This block turns the last 12 mm of a piston's stroke into a small tilt of a valve stem. Datum: its front face, plus toward the gate.

- Stem tail: 29.98 mm, from 0 to -33, with 9 mm wide 90° dimples on both sides at -11. A 48 mm collar on the front face is clamped by the stem's shoulder; a 52 mm bellows follows.
- Pivot axis at +16: two rollers on bushes of 14 mm bore, 34.6 to 45.1 mm from the centre. Plastic buttons keep them on, each by a 5.1 mm peg, 4 mm long, pressed into the pivot's end.
- Crossing axle, on the centre line: at -50, advancing to -38. Its 22 mm cam rollers lie 22.9 to 33.4 mm from the centre, with a 21.5 mm hub between them.
- This advance must tilt the block 1.4° and hold it without air against a 240 N spring.
- Loads: 3.5 kN on the cam pair in normal use; at worst 3.3 kN per cam roller and 4.5 kN per pivot.
- Greased, 60 °C. 600 a year.

Roller contact decides the material. The slots see about 1,400 MPa, so the block is milled from 42CrMo4 and nitrided 0.4 mm deep. Its trunnions are then ground in line.

Each cheek has a slot 22.3 mm wide on a 25 mm arc. The crest comes 9 mm into the advance, and the rollers stop 3 mm beyond it. The rise is 25 x (cos 6.9° - cos 21.1°) - 0.15 = 1.35 mm. Over 54 mm to the pivots that is 1.4°. The rollers rest 5.5° past centre, where 3.5 kN x tan 5.5° = 335 N holds them against the spring.

Two arms, 54 mm apart, reach round the bellows with 1 mm to spare. They are 7 x 42 mm. At 16 mm, 4.5 kN bends them with 35 MPa, and because the roller sits 9.4 mm outside the arm's middle it also twists them with about 70 MPa, which this steel carries easily.

Cross holes for M10 cone-point screws lie at -11.3, slightly behind the dimples, so the screws pull the stem home. A raised ring at each trunnion keeps the roller off the arm.

CAD program (build123d, mm):

```python
"""Stem block. Z = 0 is its front face, with Z toward the gate.
Names that end in _X are stations from a plane 89 mm ahead of that face."""

from math import asin, cos, degrees
from build123d import *

EDGE = 0.5
PLAY = 0.1
RUN = 0.03
LIFT, CLAMP, AXLE_X = 55, 12, -139
CAM_R, CAM_CREST = 25, 9  # the slot's arc; past its crest the seal's load holds the gate shut without air
CAM_SPARE, CAM_PLAY = 0.5, 0.3
CAM_FROM, CAM_SHUT, CAM_TO = (asin((run - CAM_CREST) / CAM_R) for run in (0, CLAMP, CLAMP + CAM_SPARE))
PLATE_T = 7
LIP = 1
BELLOWS_SHUT = 20
BELLOWS_L = BELLOWS_SHUT + LIFT
COLLAR_T = 6
COLLAR_X = -PLATE_T - LIP - BELLOWS_L
PIVOT_X = COLLAR_X + BELLOWS_SHUT / 2  # lifted, it lies at the middle of the bellows
TAIL_X = -122
TAIL_D = 30
DIMPLE_X = -100
DRAW = 0.3
CONE_D = 10
BLOCK_X, CHEEK_X = COLLAR_X - COLLAR_T, -153.5
YOKE_W, YOKE_T, ARM_GAP, ARM_L, CHEEK_GAP, YOKE_ROOT = 68, 42, 54, 26, 46, 1
TRUNNION_D, THRUST_D, THRUST_T = 14, 19, 0.5
CAM_CENTRE = (-CAM_R * cos(CAM_FROM), AXLE_X + CAM_CREST - BLOCK_X)
ROLLER_D = 22
ROLLER_W = 10.5
CAM_W, ROLLER_Y = ROLLER_D + CAM_PLAY, YOKE_W / 2 + THRUST_T + PLAY
AXLE_END = ROLLER_Y + ROLLER_W + PLAY
PEG_D = 5
PEG_L = 4
UP = (Align.CENTER, Align.CENTER, Align.MIN)
DOWN = (Align.CENTER, Align.CENTER, Align.MAX)
CUT = Mode.SUBTRACT


def level(z):
    return Plane.XY.offset(z)


def side(angle, distance):
    """A side face, turned from +X about Z; its second coordinate is Z."""
    return Plane.YZ.rotated((0, 0, angle)).offset(distance)


def holes(face, d, depth, points=((0, 0),)):
    with Locations(face), Locations(*points):
        Cylinder(d / 2, depth, align=DOWN, mode=CUT)


def disc(d, z, length, mode=Mode.ADD):
    with Locations((0, 0, z)):
        Cylinder(d / 2, length, align=UP, mode=mode)


def slab(width, thick, z, length, mode=Mode.ADD):
    with Locations((0, 0, z)):
        Box(width, thick, length, align=UP, mode=mode)


back, pivot = CHEEK_X - BLOCK_X, (0, PIVOT_X - BLOCK_X)
with BuildPart() as block:
    slab(YOKE_W, YOKE_T, back, ARM_L - back)
    slab(ARM_GAP, YOKE_T, 0, ARM_L, CUT)  # the arms reach round the bellows
    slab(CHEEK_GAP, YOKE_T, back, TAIL_X - CHEEK_X, CUT)
    corners = block.edges().filter_by(Axis.Y).group_by(Axis.Z)
    fillet(corners[1] + corners[2], YOKE_ROOT)
    holes(level(0), TAIL_D, -back)
    holes(side(0, YOKE_W / 2), CONE_D, YOKE_W, [(0, DIMPLE_X - DRAW - BLOCK_X)])
    for angle in (0, 180):
        with Locations(side(angle, YOKE_W / 2)), Locations(pivot):
            disc(THRUST_D, 0, THRUST_T)
            disc(TRUNNION_D - RUN, 0, AXLE_END - YOKE_W / 2)
        holes(side(angle, AXLE_END), PEG_D, PEG_L + EDGE, [pivot])
    tips = block.faces().sort_by(Axis.X)
    chamfer(tips[0].outer_wire().edges() + tips[-1].outer_wire().edges(), EDGE)
    with BuildSketch(Plane.YZ):
        with BuildLine(mode=Mode.PRIVATE):
            arc = CenterArc(CAM_CENTRE, CAM_R, degrees(CAM_FROM), degrees(CAM_TO - CAM_FROM))
        SlotArc(arc.edge(), CAM_W)
    extrude(amount=YOKE_W, both=True, mode=CUT)

result = block.part
```
